This is the visible front half of a robot waiter's torso, 200 a year, wiped daily and carrying only itself. From the floor under the drive axle, it meets the back half on the plane y 0 and the skirt, 418 mm wide, at z 670 over a 1.5 mm foam seal. M4 screws hold its foot at z 691, at x ±80 in front and at y −55 on both flanks, to steel hip tabs that stand on the top deck at z 606 and lean inward by 14.4 degrees, and a shoulder beam with its front at y −138, z 1,090, takes a block bonded inside. Shoulder bosses, 46 mm across, enter at z 1,067, behind discs about 450 mm apart. Two tray bars pass through the front at z 907, together 90 mm wide and 30 high, and four neck posts, within an 82 mm circle round y −20, pass through the top.

A large, light skin at 200 a year suits ABS sheet, vacuum-formed in a hollow tool, so that the seen face takes the tool's surface. The wall is 3 mm.

The parting at y 0 lets the half leave its tool, with 1.4 degrees of draft along the edge. It stops 0.3 mm short of the plane, so the two halves never push each other apart. From 418 mm at the foot the figure narrows to 348 mm at the waist and widens to 438 mm at the chest, inside the shoulder discs.

The openings follow what passes through. The window is 110 × 46 mm, which leaves 10 mm beside the bars and 8 mm above and below for a seal. The shoulder notches are 50 mm for 46 mm bosses, and the neck hole is 92 mm, 5 mm clear of the posts. The four screw holes are 6 mm for M4, since the sheet scatters and grows about 1 mm more than the metal inside over its width in 30 degrees.

CAD program (CadQuery, mm):

```python
"""Chest."""

import math
import cadquery as cq

WALL = 3
SEAM = 0.3
DRAFT = 0.025  # 1.4 degrees at each shell's parting
SEAT = 0.3  # between a flat tab's middle and the curved wall on it
HIP_GAP = 1.5
SHELL_HOLE = 6  # the flanged M4 screws of skirt and torso float in these, for scatter and warmth
BODY_ROWS = [(-5, 284, 275, 275, 3.9, 3.4), (30, 284, 275, 275, 3.9, 3.4), (60, 284, 275, 275, 3.9, 3.4), (85, 284, 272, 275, 3.8, 3.4),
             (130, 283, 258, 273, 3.35, 3.4), (190, 280, 237, 268, 3, 3.3), (300, 272, 219, 256, 2.8, 3.1), (460, 258, 215, 235, 2.8, 2.9),
             (550, 239, 210, 214, 2.8, 2.8), (610, 224, 199, 199, 2.8, 2.8), (650, 214, 189, 189, 2.8, 2.8), (690, 204, 179, 179, 2.8, 2.8),
             (730, 194, 168, 169, 2.8, 2.8), (780, 181, 152, 158, 2.8, 2.9), (835, 174, 138, 151, 2.7, 3.1), (895, 184, 137, 150, 2.6, 3.3),
             (945, 199, 150, 150, 2.6, 3.5), (1000, 213, 171, 150, 2.7, 3.5), (1060, 218, 177, 150, 2.7, 3.5), (1110, 219, 162, 147, 2.6, 3.3),
             (1155, 216, 126, 133, 2.5, 2.9), (1190, 201, 86, 107, 2.4, 2.6), (1218, 169, 52, 73, 2.3, 2.3), (1236, 118, 27, 40, 2.1, 2.1),
             (1243, 66, 13, 19, 2, 2), (1246, 20, 4, 6, 2, 2)]
HIP = 670
BELLY_SCREW_X, BELLY_SCREW_Z, FLANK_SCREW_Y = 80, 691, 55
CARRIER_WINDOW = (110, 46, 7)  # in the chest: width, height, corner radius
NECK_Y = -20
NECK_TOP = 1283
NECK_HOLE = 92
SHOULDER = (262, -4, 1067)
DISC_BOSS = 46
SHOULDER_HOLE = DISC_BOSS + 4
TRAY_H = 21
UPPER_TRAY = (-490, -180, 945)
CARRIER_BAR = 30
CARRIER_Z = UPPER_TRAY[2] - TRAY_H - 2 - CARRIER_BAR / 2  # the bars pass under the rim
HIP_LEAN = 14.4
COLUMN_TOP = 1116
BEAM_T = 4
BEAM_TOP = COLUMN_TOP + BEAM_T


def running(steps):
    """The running total of the steps, from 0."""
    totals = [0]
    for step in steps:
        totals.append(totals[-1] + step)
    return totals


def step_at(knots, s):
    """The index of the step between knots in which s falls."""
    return min(sum(k <= s for k in knots) - 1, len(knots) - 2)


def fair(rows, count, sizes=4):
    """Rows at even steps along a natural spline through the given ones."""
    steps = [math.dist(a[:sizes], b[:sizes]) for a, b in zip(rows, rows[1:])]
    knots, n, columns = running(steps), len(rows), []
    for v in zip(*rows):
        ratio, bow, column = [0.0] * n, [0.0] * n, []
        for i in range(1, n - 1):
            pivot = 2 * (steps[i - 1] + steps[i]) - steps[i - 1] * ratio[i - 1]
            ratio[i] = steps[i] / pivot
            bow[i] = (6 * ((v[i + 1] - v[i]) / steps[i] - (v[i] - v[i - 1]) / steps[i - 1]) - steps[i - 1] * bow[i - 1]) / pivot
        for i in range(n - 2, 0, -1):
            bow[i] -= ratio[i] * bow[i + 1]
        for k in range(count):
            s = knots[-1] * k / (count - 1)
            i = step_at(knots, s)
            t = (s - knots[i]) / steps[i]
            column.append(v[i] * (1 - t) + v[i + 1] * t + (((1 - t) ** 3 - (1 - t)) * bow[i] + (t ** 3 - t) * bow[i + 1]) * steps[i] ** 2 / 6)
        columns.append(column)
    return list(zip(*columns))


def on_oval(row, angle):
    """The point of a row's outline at an angle: 0 is +x, 90 the front."""
    z, half, front, back, n_front, n_back = row
    c, s = math.cos(math.radians(angle)), math.sin(math.radians(angle))
    depth, n = (front, n_front) if s > 0 else (back, n_back)
    r = (abs(c) ** n + abs(s) ** n) ** (-1 / n)
    x, y = half * r * c, -depth * r * s
    at_sides, at_rear = (DRAFT * min(max(v, 0), 1) for v in ((z - HIP + 200) / 150, (y > 0) * (HIP + 200 - z) / 150))
    return x * (1 - at_sides * abs(y) / half), y * (1 - at_rear * abs(x) / depth), z


def oval(row, count, fine=180):
    """Points at even steps along the front half of a row's outline."""
    angles = [180 * k / fine for k in range(fine + 1)]
    points = [on_oval(row, a) for a in angles]
    run = running(math.dist(a, b) for a, b in zip(points, points[1:]))
    spots = [(step_at(run, s), s) for s in (run[-1] * k / count for k in range(count + 1))]
    return [cq.Vector(on_oval(row, angles[i] + (angles[1] - angles[0]) * (s - run[i]) / (run[i + 1] - run[i]))) for i, s in spots]


def flattened(point):
    """The point moved square onto the chest's parting plane."""
    return cq.Vector(point.x, -SEAM, point.z)


def skin(rings, depth):
    """The solid that lies so deep under the rings' surface, flat on its parting plane."""
    count, moved = len(rings[0]), []
    for i, ring in enumerate(rings):
        below, above = rings[max(i - 1, 0)], rings[min(i + 1, len(rings) - 1)]
        across = [ring[min(j + 1, count - 1)] - ring[max(j - 1, 0)] for j in range(count)]
        inner = [p - (above[j] - below[j]).cross(across[j]).normalized() * depth for j, p in enumerate(ring)]
        moved.append([flattened(inner[0]), *inner[1:-1], flattened(inner[-1])])
    for i, inward in ((0, 1), (-1, -1)):
        end = rings[i][0].z + inward * depth
        moved[i] = [cq.Vector(p.x, p.y, end) for p in moved[i]]
    return cq.Solid.makeLoft([
        cq.Wire.assembleEdges([cq.Edge.makeSpline(r, parameters=list(range(count))), cq.Edge.makeLine(r[-1], r[0])])
        for r in moved
    ])


def shell(rings, wall):
    """An even wall under the rings' surface, open at its parting plane."""
    outside, inside = (cq.Workplane(obj=skin(rings, depth)) for depth in (0, wall))
    rim = outside.faces(">Y").val().addHole(inside.faces(">Y").val().outerWire())
    faces = [*outside.faces("not >Y").vals(), *inside.faces("not >Y").vals(), rim]
    return cq.Solid.makeSolid(cq.Shell.makeShell(faces)).fix()


FINE_ROWS = fair(BODY_ROWS, 1500)


def row_at(z):
    i = step_at([row[0] for row in FINE_ROWS], z)
    low, high = FINE_ROWS[i], FINE_ROWS[i + 1]
    t = (z - low[0]) / (high[0] - low[0])
    return [a + (b - a) * t for a, b in zip(low, high)]


def spot(z, x=None, y=None, side=1):
    """The point of the body at height z and the given x (in front) or y (side: the sign of x), and the level direction out of it."""
    row = row_at(z)
    low, high = (0, 180) if y is None else ((-90, 90) if side > 0 else (270, 90))
    for _ in range(30):
        angle = (low + high) / 2
        p = cq.Vector(on_oval(row, angle))
        low, high = (angle, high) if (p.x > x if y is None else p.y > y) else (low, angle)
    level = cq.Vector(on_oval(row, angle - 0.1)) - cq.Vector(on_oval(row, angle + 0.1))
    return p, level.cross(cq.Vector(0, 0, 1)).normalized()


BELLY_SPOTS = [*(spot(BELLY_SCREW_Z, x=sx * BELLY_SCREW_X) for sx in (1, -1)),
               *(spot(BELLY_SCREW_Z, y=-FLANK_SCREW_Y, side=sx) for sx in (1, -1))]


def screw_hole(point, out):
    """The cutter for a screw that stands square on a leaning hip tab."""
    lean = math.radians(HIP_LEAN)
    way = out * math.cos(lean) + cq.Vector(0, 0, math.sin(lean))
    place = point - out * ((WALL + SEAT) / math.cos(lean)) + way * (WALL + SEAT)
    start = place - way * (2 * WALL)
    return cq.Workplane(cq.Plane(origin=start, normal=way)).circle(SHELL_HOLE / 2).extrude(4 * WALL)


TORSO_FOOT = HIP - SEAM + HIP_GAP

torso_rings = [oval(row, 32) for row in fair(BODY_ROWS, 110) if row[0] > HIP - 40]

below_foot = cq.Workplane("XY", origin=(0, 0, TORSO_FOOT)).rect(600, 600).extrude(-100)
neck = cq.Workplane("XY", origin=(0, NECK_Y, BEAM_TOP + 50)).circle(NECK_HOLE / 2).extrude(NECK_TOP - BEAM_TOP - 50)
shoulders = cq.Workplane("YZ", origin=(-300, 0, SHOULDER[2])).circle(SHOULDER_HOLE / 2).extrude(600)
window = (
    cq.Workplane("XZ", origin=(0, 0, CARRIER_Z))
    .rect(CARRIER_WINDOW[0], CARRIER_WINDOW[1])
    .extrude(300)
    .edges("|Y")
    .fillet(CARRIER_WINDOW[2])
)

chest = (
    cq.Workplane(obj=shell(torso_rings, WALL))
    .cut(below_foot)
    .cut(neck)
    .cut(shoulders)
    .cut(window)
)
for point, out in BELLY_SPOTS:
    chest = chest.cut(screw_hole(point, out))

result = chest
```
